- Houses a filter board and two sockets on a moving bridge, near a torch with high-frequency ignition. It must screen them.
- Datum: bridge top, midway between two M3 screws that come up at x = ±22.5, y = 0.
- Board: 37 wide (x) by 50 high, from z = 4 to 54. It comes on a 3 mm cover plate, 51 mm wide, which closes the +y side. The plate's inner face is at y = 21.5, with M3 screws at x = ±22.5, z = 29.
- Two 16 mm screw-in sockets in the +x side, at y = 8.5, z = 14 and 43.
- Two 5 mm leads enter at the top and must be gripped: one from -x on the +y side, which doesn't move, and one at the +x, +y corner, which flexes.
- Cores are plugged in by hand from above.
- An arm passes at x = -29.5. Height is free to 71 mm.
- Four M3 cap screws, with heads 5.5 mm wide and 3 high, stand on the bridge top at x = -6.5 and 13.5, y = -6.5 and 13.5. They are put in from above, with the box already in place.
- 100 a year.

Screening calls for a closed metal shell, and 100 a year for cutting it from solid, so I mill it from 6061. It is 51 × 28 × 63 mm and stops 4 mm short of the passing arm.

I hollow it from the back, where the board goes in, and leave the bottom open, since the bridge closes it. The room is 39 mm wide for the 37 mm board. The end walls are 6 mm, enough for the M3 threads and for the sockets to screw into. The front needs only 3, and clears the heads of the two bridge screws before it by 0.25 mm.

The roof is 7 mm thick, with an opening through which fingers reach the plugs, and a key the two bridge screws inside. Two notches 4.5 mm deep are cut in its top. A flat lid then squeezes each 5 mm lead by half a millimetre, and no separate clamp is needed. The corner notch has a rounded mouth, because that lead flexes there. Two more threads in the top take the lid.

CAD program (FreeCAD, mm):

```python
"""Plug box. The brief's datum lies at (-1.5, 160.5, 23) here; the axes point the same ways."""

import FreeCAD as App
import Part
from FreeCAD import Vector

XN = Vector(-1, 0, 0)
YN = Vector(0, -1, 0)
ZP = Vector(0, 0, 1)
ZN = Vector(0, 0, -1)


def level(points, z):
    return [(*p[:2], z) for p in points]


PITCH = {2.5: 0.45, 3: 0.5, 4: 0.7, 5: 0.8, 6: 1, 8: 1.25, 10: 1.5, 12: 1.75}
PANEL = 3
HUMP_Z = 23
PLUG_BOX_X = (-27, 24)
PLUG_BOX_Y = (157, 185)
PLUG_BOX_TOP = 86
PLUG_BOX_END = 6
PLUG_BOX_ROOF = 79
PLUG_BOX_ENDS = (PLUG_BOX_X[0] + PLUG_BOX_END / 2, PLUG_BOX_X[1] - PLUG_BOX_END / 2)
PLUG_BOX_SCREWS, BOARD_COVER_Z = [(x, 160.5) for x in PLUG_BOX_ENDS], 52
BOX_LID_SCREWS = [(2, 181.5), PLUG_BOX_SCREWS[0]]
PLUGS_AT = [(169, 37), (169, 66)]  # y and z of the two sockets
NOTCH_H, WEAVE_NOTCH, ARC_NOTCH = 4.5, (-21, -6), (18, 7)  # the lid grips the leads in two notches: WEAVE_NOTCH for the one that doesn't move, ARC_NOTCH, through the corner, for the one that flexes
NOTCH_Z = PLUG_BOX_TOP - NOTCH_H / 2


def holes(shape, points, way, d, depth):
    for p in points:
        shape = shape.cut(Part.makeCylinder(d / 2, depth, Vector(*p), way))
    return shape


def tapped(shape, points, way, m, depth):
    """Blind threads, with the tap drill's hole beyond them."""
    shape = holes(shape, points, way, m, depth)
    return holes(shape, points, way, m - PITCH[m], depth + round(3 * PITCH[m] * 2) / 2)


def box(x, y, z, r=None, axis=ZP):
    """A box that spans x, y and z, with its edges along axis rounded to r."""
    shape = Part.makeBox(x[1] - x[0], y[1] - y[0], z[1] - z[0], Vector(x[0], y[0], z[0]))
    if r:
        edges = [e for e in shape.Edges if abs(e.tangentAt(e.FirstParameter).dot(axis)) > 0.99]
        shape = shape.makeFillet(r, edges)
    return shape


CORNER = App.Placement(Vector(PLUG_BOX_X[1], PLUG_BOX_Y[1], NOTCH_Z), App.Rotation(ZP, 45))  # of the plug box; x points out of its notch

(x0, x1), (y0, y1) = PLUG_BOX_X, PLUG_BOX_Y
room = (x0 + PLUG_BOX_END, x1 - PLUG_BOX_END)

case = box(PLUG_BOX_X, PLUG_BOX_Y, (HUMP_Z, PLUG_BOX_TOP), 1)
case = case.cut(box(PLUG_BOX_X, (y1 - PANEL, y1), (HUMP_Z, PLUG_BOX_ROOF)))
case = case.cut(box(room, (y0 + PANEL, y1), (0, PLUG_BOX_ROOF), 3.1, YN))
case = case.cut(box(room, (y0 + PANEL, y1 - 7), (PLUG_BOX_ROOF - 4, PLUG_BOX_TOP), 5.5))
case = tapped(case, level(BOX_LID_SCREWS, PLUG_BOX_TOP), ZN, 3, 7)
case = tapped(case, level(PLUG_BOX_SCREWS, HUMP_Z), ZP, 3, 7)
case = tapped(case, [(x, y1 - PANEL, BOARD_COVER_Z) for x in PLUG_BOX_ENDS], YN, 3, 7)
case = holes(case, [(x1, *at) for at in PLUGS_AT], XN, 16, PLUG_BOX_END)  # M16 x 1, for GX16 screw-in sockets
case = case.cut(box(WEAVE_NOTCH, (y1 - 14, y1), (PLUG_BOX_TOP - NOTCH_H, PLUG_BOX_TOP)))

flank = [(-ARC_NOTCH[0], ARC_NOTCH[1] / 2), (-ARC_NOTCH[1] / 2, ARC_NOTCH[1] / 2), (-8, 8), (8, 8)]
corners = flank + [(x, -y) for x, y in reversed(flank)]
points = [Vector(x, y, -NOTCH_H / 2) for x, y in corners]
notch = Part.Face(Part.makePolygon(points + points[:1])).extrude(Vector(0, 0, NOTCH_H))
mouth = [e for e in notch.Edges if abs(e.CenterOfMass.x + ARC_NOTCH[1] / 2) < 0.01]
notch = notch.makeFillet(2, mouth)  # the notch's mouth is rounded
case = case.cut(notch.transformed(CORNER.toMatrix()))

result = case.removeSplitter()
Part.show(result)
```
